This is the uppermost layer of ballast in a battery vehicle, one piece on each side of its centre line, 3,000 a year. Each must weigh at least 50 kg and be no more than 55 mm high.

Datum: the vehicle's centre, on the face that the layer lies on; x outward, y forward.

- Moving links reach out to x = 92. A skirt turns round the outside; stay within a radius of 465 mm and x = 305.
- M16 tie bolts stand upright at x = 250, y = −220 and y = 215.
- On the right side, cables rise through a bush for a 62 mm hole at x = 180, y = 283.
- A 20 mm pivot pin lies across the vehicle at y = −154, 25 mm above the datum face, further in than the slab. Service staff must be able to drive it out sideways with the ballast in place.

On top it carries a battery or an electronics box, up to 25 kg, held by the same tie bolts. Expect damp and slurry.

Weight in little height calls for solid steel: S235 plate, 50 mm thick, flame-cut and painted. The outline runs from x = 98 to x = 300 and from y = −400 to y = 440. Its outer corners are cut off to stay inside the skirt. That makes about 58 kg.

The tie bolts get 18 mm holes, wide enough for a stack of thick plates to line up. The cable hole is 62 mm.

For the pivot pin, a 32 mm bore runs right across the slab at y = −154. It gives the 20 mm pin 6 mm all round. The welded frame sets the pin's height, but the ballast sets the bore's: two more 50 mm plates lie under this one, and hot-rolled plate of that thickness may be some 1.7 mm over size. Over two and a half plates that lifts the bore by 4.3 mm. In a 25 mm bore, with 2.5 mm all round, the pin would then strike the slab; the 32 mm bore still clears it by 1.7 mm, and leaves 9 mm of steel above and below. The way is 202 mm long, so it is drilled from both edges to meet in the middle.

The bore lies at half the thickness. Turned over, the same slab therefore fits the other side with its bore still on the pin, and one part number serves both. The left one merely has a cable hole that it doesn't use.

The part in build123d (millimetres):

```python
"""Top slab."""

import math
from build123d import *

TILT, PITCH = 3, 2.5
FOOT_R = 539
STRIP_T = 8
PIVOT_Z = 586
LIFT_Y = 10
LINK_L = 280
LINK_SWINGS = (0, 4.4)
POST_Y, POST_Z = 125, (-110, -260)
DECK_X = 300
SLAB_T = 50
SLAB_X = 98
SLAB_Y = (-400, 440)
PIN_WAY = 32  # bore through which the pivot pin is driven out, even when thick plates lift it
TIE_X, TIE_Y, CABLE_WAY, CABLE_WAY_D = 250, (-220, 215), (180, 283), 62


def cos(angle):
    return math.cos(math.radians(angle))


def side(x):
    """Stands a plate on edge along the vehicle, from x toward +x."""
    return Location(Plane.YZ.offset(x))


def outline(corners):
    """A sketch through corners (x, y) or (x, y, radius)."""
    points = [c[:2] for c in corners]
    clockwise = sum(a[0] * b[1] - a[1] * b[0] for a, b in zip(points, points[1:] + points[:1])) < 0
    with BuildSketch() as sketch:
        Polygon(*(points[::-1] if clockwise else points), align=None)
        for x, y, radius in (c for c in corners if len(c) > 2):
            fillet(sketch.vertices().sort_by_distance((x, y, 0))[0], radius)
    return sketch.sketch


STRIP_R = FOOT_R + STRIP_T
UPRIGHT = cos(TILT) * cos(PITCH)
LIFT = Pos(0, LIFT_Y, PIVOT_Z * UPRIGHT + STRIP_R * math.sqrt(1 - UPRIGHT**2)) * Rot(-PITCH, 0, 0)
LINKS = [LIFT * Pos(0, POST_Y, z) * Rot(-swing, 0, 0) * Pos(0, -LINK_L, 0) for z, swing in zip(POST_Z, LINK_SWINGS)]
TOWER_HOLES = [(link.position.Y, link.position.Z) for link in LINKS]


def make_weight_slab():
    with BuildPart() as slab:
        extrude(outline([(SLAB_X, SLAB_Y[0], 15), (200, SLAB_Y[0], 30), (DECK_X, SLAB_Y[0] + 70, 30), (DECK_X, SLAB_Y[1] - 110, 30), (SLAB_X, SLAB_Y[1], 15)]), SLAB_T)
        with Locations(*[(TIE_X, y) for y in TIE_Y]):
            Hole(18 / 2)
        with Locations(CABLE_WAY):
            Hole(CABLE_WAY_D / 2)
    return slab.part


PIN_WAY_AT = (round(TOWER_HOLES[1][0]), SLAB_T / 2)

with BuildPart() as slab:
    add(make_weight_slab())
    with Locations(side(DECK_X) * Pos(*PIN_WAY_AT)):
        Hole(PIN_WAY / 2)

result = slab.part
```
